A fan lifts out through a 365 mm round hole in a casing's roof, and this piece closes the hole while letting 730 m³/h in. From the fan's axis, eight M4 nuts in the roof lie in pairs 200 mm apart, one pair on each side of a square, 202 mm out. A foam seal 20 mm wide follows those lines. Underneath hangs an inlet ring with a 212 mm throat, on four M4 clinch studs on a 280 mm circle at 45°. On top a stainless box 370 mm square is welded. A 12 mm finger must not get through. The air is room air, and the surface is wiped; 600 a year.

One flat plate can be lid, finger guard and carrier for the ring. I cut it by laser from 1.5 mm 304, which takes the clinch studs and welds to the box.

It is 426 mm square, so it covers the foam's outer edge at 212 mm with 1 mm to spare. Eight 4.5 mm holes take the screws, and four 4 mm holes take the studs.

The grille is a set of ring slots 8 mm wide, too narrow for a 12 mm finger. Ribs of 2 mm stand between them, tied by four bars 4 mm wide across the full diameter. The slots reach 240 mm across, wider than the throat, so the ring's rounded entry is fed too. About 74% of that circle is open, or 0.034 m², and the air passes at 6 m/s.

The model, in FreeCAD:

```python
"""Fan guard. Shuts the opening that the fan comes out by; slots of 8 keep fingers out and leave three quarters open

The fan's axis is x = y = 0. Heights count from the casing's underside: the roof's top is at 330, and the squeezed foam holds the plate 1 above it.
"""

import FreeCAD as App
import Part
from FreeCAD import Vector

HEIGHT = 330
MEDIUM = 1.5
CLEAR = {3: 3.4, 4: 4.5, 5: 5.5, 6: 6.6}
RING_D = 300
RING_PCD = 280
RING_STUDS = 4
HATCH = 426
HATCH_Z = HEIGHT + 1
RETAINER_AT = 202
RETAINER_PITCH = 200
BOTH = (-1, 1)
Z = Vector(0, 0, 1)


def punches(places, d):
    """What a hole takes out of the sheet at each fastener's place."""
    return [Part.makeCylinder(d / 2, 10, p - Vector(0, 0, 5)) for p in places]


def ring_of(pcd, count, z):
    return [App.Rotation(Z, 45 + 360 * k / count).multVec(Vector(pcd / 2, 0, z)) for k in range(count)]


HATCH_SIDES = [App.Rotation(Z, 90 * k) for k in range(4)]
HATCH_HOLES = [
    side.multVec(Vector(RETAINER_AT, s * RETAINER_PITCH / 2, HATCH_Z + MEDIUM))
    for side in HATCH_SIDES
    for s in BOTH
]
RING_FIXINGS = ring_of(RING_PCD, RING_STUDS, HATCH_Z + MEDIUM)

spokes = []
for k in range(4):
    spoke = Part.makeBox(RING_D, 4, 20, Vector(-RING_D / 2, -2, HATCH_Z - 10))
    spokes.append(spoke.rotated(Vector(0, 0, 0), Z, 45 * k))

slots = []
for r in range(120, 10, -10):
    base = Vector(0, 0, HATCH_Z - 5)
    ring = Part.makeCylinder(r, 10, base).cut(Part.makeCylinder(r - 8, 10, base))
    slots.extend(ring.cut(spokes).Solids)

guard = Part.makeBox(HATCH, HATCH, MEDIUM, Vector(-HATCH / 2, -HATCH / 2, HATCH_Z))
guard = guard.makeFillet(2, [e for e in guard.Edges if e.BoundBox.ZLength > MEDIUM / 2])
guard = guard.cut(slots)
guard = guard.cut(punches(HATCH_HOLES, CLEAR[4]) + punches(RING_FIXINGS, 4))

result = guard
Part.show(result)
```
